On each side of a cargo trailer's aluminium frame, this piece backs up the rail where the wheel's axle passes through, and it carries the brake caliper and the wheel-speed sensor. Taking the axle's centre on the rail's outer face as datum, the rail reaches 25 mm above and below, the axle sits in a 28 mm sleeve, two 14 mm caliper posts stand 35 mm ahead and 15 mm above and below, held by M6 screws from the rail side, whose 10 mm heads pass through 12 mm holes in the rail, and the M8 sensor sits 15 mm ahead and 36 mm below. The wheel loads the axle with up to 600 N at 120 mm outboard, the brake pads pull with 300 N at 89 mm outboard, road spray reaches everything, and 400 pieces are needed a year for left and right sides.

The wheel's moment is 600 N × 120 mm = 72 Nm. Welded along lines 49 mm apart on the rail, the plate sees about 1.5 kN over 110 mm of weld, which is light.

The brake decides more. Its 300 N acts 81 mm from the plate's outer face, so the posts, 30 mm apart, push and pull with about 810 N each. An 8 mm plate of 6061-T6 takes that, welds to the aluminium rail, and gives the sensor 8 mm of M8 thread. M8 barrel sensors have a pitch of 1 mm and would not screw into the coarse thread of 1.25 mm, so this hole is cut to a 7 mm core and tapped M8 × 1.

It is laser-cut. The 28.4 mm hole lets the sleeve slide through before welding. The 6.6 mm post holes let the screw heads bear on the plate itself and not on the rail's thin wall. The lower edge drops to 47 mm only around the sensor, which leaves 7 mm of metal beyond its thread.

All holes go straight through a flat plate, so the same piece turned over serves the other side.

CAD program (FreeCAD, mm):

```python
"""Axle plate."""

import FreeCAD as App
import Part
from FreeCAD import Vector

PLATE_T = 8
SLEEVE_D = 28
POST_X = 35
POST_PITCH = 30
PICKUP_AT = (15, -36)  # wheel speed sensor


def through(points, thickness, d):
    return [Part.makeCylinder(d / 2, thickness + 2, Vector(x, y, -1)) for x, y in points]


SIDES = (-1, 1)
POSTS = [(POST_X, s * POST_PITCH / 2) for s in SIDES]
AXLE_PLATE_BORES = through([PICKUP_AT], PLATE_T, 7)  # drawn at the core that the laser cuts; then tapped M8 x 1 right through

corners = [Vector(x, y, 0) for x, y in [(-30, 24), (-30, -30), (4, -47), (26, -47), (80, -30), (80, 24)]]
plate = Part.Face(Part.makePolygon(corners + corners[:1])).extrude(Vector(0, 0, PLATE_T))
upright = [e for e in plate.Edges if abs(e.CenterOfMass.z - PLATE_T / 2) < 0.01]
plate = plate.makeFillet(6, upright)

plate = plate.cut(through([(0, 0)], PLATE_T, SLEEVE_D + 0.4) + through(POSTS, PLATE_T, 6.6) + AXLE_PLATE_BORES)

result = plate
Part.show(result)
```
